This upright carries a trailer jack's whole load, 445 kN, from a nut at its top to a floor plate at its foot. Heights are from the foot; the nut's seat is at 852 mm.

The nut has a 114.3 mm flange, flat out to 111.3 mm diameter, that rests on the top and is welded round. Below the flange is a spigot, 102.6 mm in diameter and 38 mm long.

A mechanic must reach two screws from the +y side:
- an M16 set screw in the nut, pointing at the axis at 828 mm;
- an M12 socket screw with an 18 mm head on the lifting screw inside. It faces +y at 486 mm or, one turn higher, at 492.4 mm. The head reaches 31.5 mm from the axis.

The jack lives outdoors. Water that gets into the upright runs out through a 10 mm hole in the floor plate, on the upright's axis. Ribs and a handle are welded to the outside. Yearly need: 2,000.

A stock S355 tube, 114.3 x 6.35 mm, matches the nut's flange and welds to everything around it. It is sawn slightly long and its top is faced square at 852 mm, because that face carries the load.

The tube's own bore is 101.6 mm, too small for the spigot. I bore the top to 103 mm for 42 mm, which also clears any seam. The flange then seats on 1,397 mm², at 319 MPa.

Two ports are drilled through the +y wall only. The upper is 20 mm, for the M16 screw. The lower is 25 mm, centred at 489.2 mm: an 18 mm head that may sit at either of two heights 6.35 mm apart needs 24.4 mm. The weakest section of the wall is at the upper port, where the bore has thinned it: about 245 MPa, under S355's 355.

The model, in CadQuery:

```python
"""Column."""

import cadquery as cq

BASE_T = 8
COLUMN_D, COLUMN_WALL, COLUMN_TOP = 114.3, 6.35, 860  # 4 1/2 x 1/4 in structural tube
PITCH = 6.35
STROKE = 295
NUT_L = 84
COLUMN_BORE, COLUMN_BORE_L = 103, 42  # the column's top is faced and bored for the nut
COLLAR_H = 22
DRAG_DOWN = 46
DRAG_PORT_D = 20
STOP_HEAD_D = 18
STOP_UP = 14
STOP_PORT_D = 25
COLUMN_R = COLUMN_D / 2
NUT_TOP = COLUMN_TOP + COLLAR_H
DRAG_Z = NUT_TOP - DRAG_DOWN
SCREW_Z = NUT_TOP - NUT_L - STROKE - STOP_HEAD_D / 2 - STOP_UP
STOP_PORT_Z = SCREW_Z + STOP_UP + PITCH / 2

column = (
    cq.Workplane("XY")
    .circle(COLUMN_R)
    .circle(COLUMN_R - COLUMN_WALL)
    .extrude(COLUMN_TOP - BASE_T)
    .faces(">Z")
    .workplane(origin=(0, 0, COLUMN_TOP - BASE_T))
    .hole(COLUMN_BORE, COLUMN_BORE_L)
)
for d, z in ((DRAG_PORT_D, DRAG_Z), (STOP_PORT_D, STOP_PORT_Z)):
    port = cq.Workplane("XZ", origin=(0, 0, z - BASE_T)).circle(d / 2).extrude(-COLUMN_D)
    column = column.cut(port)

result = column
```
